The doors of a vacuum oven lift off for cleaning. Each hinge has two stainless leaves, rolled into knuckles, one above the other on an upright axis. This part joins them.

- Both knuckles: bore 3.5 mm, outside 6.5 mm, 26.5 mm long, with 1 mm between their faces.
- It stays in the lower knuckle when the door is lifted, and the upper knuckle turns on it.
- Worst hinge: both doors, 8 kg, with their weight 200 mm from the axis and two hinges 320 mm apart. That gives 50 N sideways, and up to 80 N downwards if one hinge carries all.
- Swing up to 150 degrees, several times a day, without grease.
- Room temperature to warm; isopropanol.
- Four to an oven, 1600 a year.

Stainless turning on stainless without grease tends to gall, so the pin is nickel silver, turned from bar.

Its lower half is knurled to 3.58 mm in diameter (the model shows it smooth), a press fit in the 3.5 mm bore, and stays put when the door is lifted. The upper half is 3.3 mm and turns with 0.2 mm of play. A collar between them, 1 mm thick and 6.5 mm across, fills the gap between the knuckles and carries the door. The rolled knuckle does not quite close, so 80 N on about 22 mm² is 3.7 MPa.

Each half stands 10.5 mm out of the collar. Sideways, 50 N at half that length bends the upper half to 50 × 5.25 × 32 / (π × 3.3³) ≈ 74 MPa, which nickel silver bears. A longer pin would make the door harder to lift off. Both ends have a 0.4 mm chamfer, which starts the press fit below and guides the door's knuckle on from above.

The model, in CadQuery:

```python
"""Hinge pin."""

import cadquery as cq

LEAF_T = 1.5
PIN_D = 3.5
PIN_COLLAR = 1
KNUCKLE = PIN_D / 2 + LEAF_T
PIN_TIGHT = PIN_D + 0.08
PIN_FREE = PIN_D - 0.2
PIN_LONG = 11


def rod(d, start, end):
    return cq.Workplane("XY", origin=(0, 0, start)).circle(d / 2).extrude(end - start)


pin = (
    rod(PIN_TIGHT, -PIN_LONG, 0)
    .union(rod(PIN_FREE, 0, PIN_LONG))
    .faces("<Z or >Z")
    .edges()
    .chamfer(0.4)
    .union(rod(2 * KNUCKLE, -PIN_COLLAR / 2, PIN_COLLAR / 2))
)

result = pin
```
